Settings on a breaker's trip unit must be readable but out of reach of idle fingers, so a transparent cover, 2,000 a year, closes the front of its metal case. The case offers a recess 202.5 mm wide, 123.5 mm high and 3 mm deep with slightly drafted sides, and M4 threads at 96.5 mm to each side of its centre and 57 mm above and below; a 0.5 mm name plate lies on the cover's lower part and should not stand proud. Setting plugs end 0.5 mm behind the recess's floor, and the cover should keep them from shaking out.

Everything the cover has to do can be done by a flat pane. Polycarbonate is clear and does not shatter when a tool slips or a finger presses it.

The recess is 3 mm deep, so a 2 mm sheet with the 0.5 mm name plate on it stays 0.5 mm below the rim. Lying on the recess's floor, the pane stops the plugs after 0.5 mm. I make it 201.4 × 122.4 mm with 2 mm corners, which clears the drafted sides all round. Four 4.5 mm holes suit the M4 screws and leave about 2 mm to the edge.

With no ribs or clips there is nothing to mould, and 2,000 a year would not repay an injection mould. A steel-rule die cuts outline and holes from sheet in one stroke.

The part in FreeCAD (millimetres):

```python
"""Trip cover."""

import FreeCAD as App
import Part
from FreeCAD import Vector

CLEAR = {3: 3.4, 4: 4.5, 5: 5.5, 6: 6.6, 8: 9, 10: 11}
BOX_W = 209
BOX_H = 130
BOX_SCREWS = [(x, z) for x in (-96.5, 96.5) for z in (-57, 57)]
PANE_T = 2
PANE_W = BOX_W - 7.6
PANE_H = BOX_H - 7.6
PANE_R = 2


def holes(places, diameter, depth):
    return [Part.makeCylinder(diameter / 2, depth, Vector(x, y, 0)) for x, y in places]


cover = Part.makeBox(PANE_W, PANE_H, PANE_T, Vector(-PANE_W / 2, -PANE_H / 2, 0))
corners = [e for e in cover.Edges if e.BoundBox.ZLength > PANE_T / 2]
cover = cover.makeFillet(PANE_R, corners)
cover = cover.cut(holes(BOX_SCREWS, CLEAR[4], PANE_T))

result = cover
Part.show(result)
```
